Three plain cross members tie the sills of a tempering line's main frame together and carry drives and cables. y is measured from the line's middle, heights from the floor.

- The sills' inner faces stand at y -908 and 908, from 80 to 160 high.
- One member carries the quench drive's bracket on its top, at y -849 to -727. The bracket is 140 wide along the line.
- That drive gives 54 N m at peak on a sprocket of 38.6 pitch radius. The chain pulls the bracket along the line, toward the furnace, about 450 above the floor.
- Another carries a smaller drive and a cable tray's post, 40 x 40, at y 450.
- The third carries one edge of the plate under the control cabinet. The plate is 5 thick and is welded to the member's side, 110 to 115 high, from y -908 to -305. Cabinet and plate weigh about 150 kg.
- Cable trays 120 wide lie across the third member's top and end on the quench drive's member, at y 190 to 310.
- Cable bundles run along the tops and have to be tied down at y -650, -250 and 650, and at 250 where no tray lies.
- Dry hall. 60 a year, all alike.

Twisting is the load to design for. The chain pulls with 54 / 0.0386 = 1,400 N, 330 above the member's axis, which makes 460 N m. A closed section takes that easily: 460,000 / (2 x 115 x 75 x 5) = 5 N/mm2 in shear. The cabinet twists its member less: even all 150 kg at the plate's edge, 60 off the axis, would make only 90 N m.

I use S235 hollow section 120 x 80 x 5, laid flat. Its 80 matches the sills, so all the tops lie in one plane at 160. Its 120 has a flat of 100 between the rounded corners, which supports the bracket's foot over all but 20 at each edge. The length of 1,816 just fills the space between the sills.

Four pairs of 7 mm holes in the top wall take cable ties. The holes of a pair lie 16 apart across the member, so the tie loops over a bundle that runs along it. On two of the members a tray covers the pair at 250, and bundles pass over the tray there; that pair serves only the member without a tray.

Sawing and drilling need no tooling, and one pattern covers all three places. Paint follows welding.

The part in CadQuery (millimetres):

```python
"""Cross member. x runs along it and is the brief's y; z = 0 is its axis, 120 above the floor."""

import cadquery as cq

SILL = (80, 80, 6)
CROSS = (120, 80, 5)
SILL_Y = 948
CROSS_HALF = SILL_Y - SILL[0] / 2
TIE_HOLE = 7
TIE_BRIDGE = 16
CROSS_TIES_Y = (-650, -250, 250, 650)


def about(size, middle=0):
    return middle - size / 2, middle + size / 2


def hollow_section(section, length):
    """A cold-formed hollow section along x."""
    width, height, wall = section
    bore = (
        cq.Workplane("XY")
        .box(length, width - 2 * wall, height - 2 * wall)
        .edges("|X")
        .fillet(wall)
    )
    return (
        cq.Workplane("XY")
        .box(length, width, height)
        .edges("|X")
        .fillet(2 * wall)
        .cut(bore)
    )


def tie_holes(points, depth):
    """A pair of holes at each point, for a cable tie."""
    return (
        cq.Workplane("XY", origin=(0, 0, CROSS[1] / 2))
        .pushPoints([(x, y + off) for x, y in points for off in about(TIE_BRIDGE)])
        .circle(TIE_HOLE / 2)
        .extrude(-depth)
    )


result = hollow_section(CROSS, 2 * CROSS_HALF).cut(
    tie_holes([(y, 0) for y in CROSS_TIES_Y], CROSS[2])
)
```
